Each side wall of a shredder's cutting chamber can be taken out sideways, and this piece is the foot by which it is held to the base frame. It runs along the outside of the wall's 15 mm web, between two fixed plates 640 mm apart, and lies over four M12 threads in the base, 77.5 and 232.5 mm either side of the middle and 29 mm out from the web; upright pieces 17 mm thick stand on both its ends. A jam can lift the wall with 32 kN, in the worst case beside a single screw, and 240 are needed a year.

The worst case is one screw holding the whole lift: 32 kN on an arm of 29 mm is 928 Nm at the web. Spread over the 155 mm between screws, a 22 mm thick flange sees 74 MPa. A 10 mm one would see about 360 MPa, beyond the yield of S235.

It is flat bar, 45 mm wide, which leaves 16 mm outside the hole centres. The length of 639 mm gives 0.5 mm of play at each end, so the wall slides in between the fixed plates.

Four 13.5 mm holes take the screws. The underside is milled together with the finished wall, so the bar starts thicker than 22 mm.

The part in CadQuery (millimetres):

```python
"""Foot flange."""

import cadquery as cq

CHAMBER_Y, INNER_Y, WALL_X = 255, 195, 320
WEB_T = 15
FOOT_FLANGE_T = 22
WALL_SHIM_T = 0.5  # a side wall slides in with this play at each end; shims, picked to fit, then fill it
WALL_END = WALL_X - WALL_SHIM_T
FLANGE_W = CHAMBER_Y - INNER_Y - WEB_T
FLANGE_SCREW_Y = 239
FLANGE_SCREW_X = [(k - 1.5) * 155 for k in range(4)]
CLEARANCE = {4: 4.5, 5: 5.5, 6: 6.6, 8: 9, 10: 11, 12: 13.5, 16: 17.5}

FLANGE_HOLE = FLANGE_SCREW_Y - INNER_Y - WEB_T

result = (
    cq.Workplane("XY")
    .box(2 * WALL_END, FLANGE_W, FOOT_FLANGE_T, centered=(True, False, False))
    .faces(">Z")
    .workplane(origin=(0, 0, FOOT_FLANGE_T))
    .pushPoints([(x, FLANGE_HOLE) for x in FLANGE_SCREW_X])
    .hole(CLEARANCE[12])
)
```
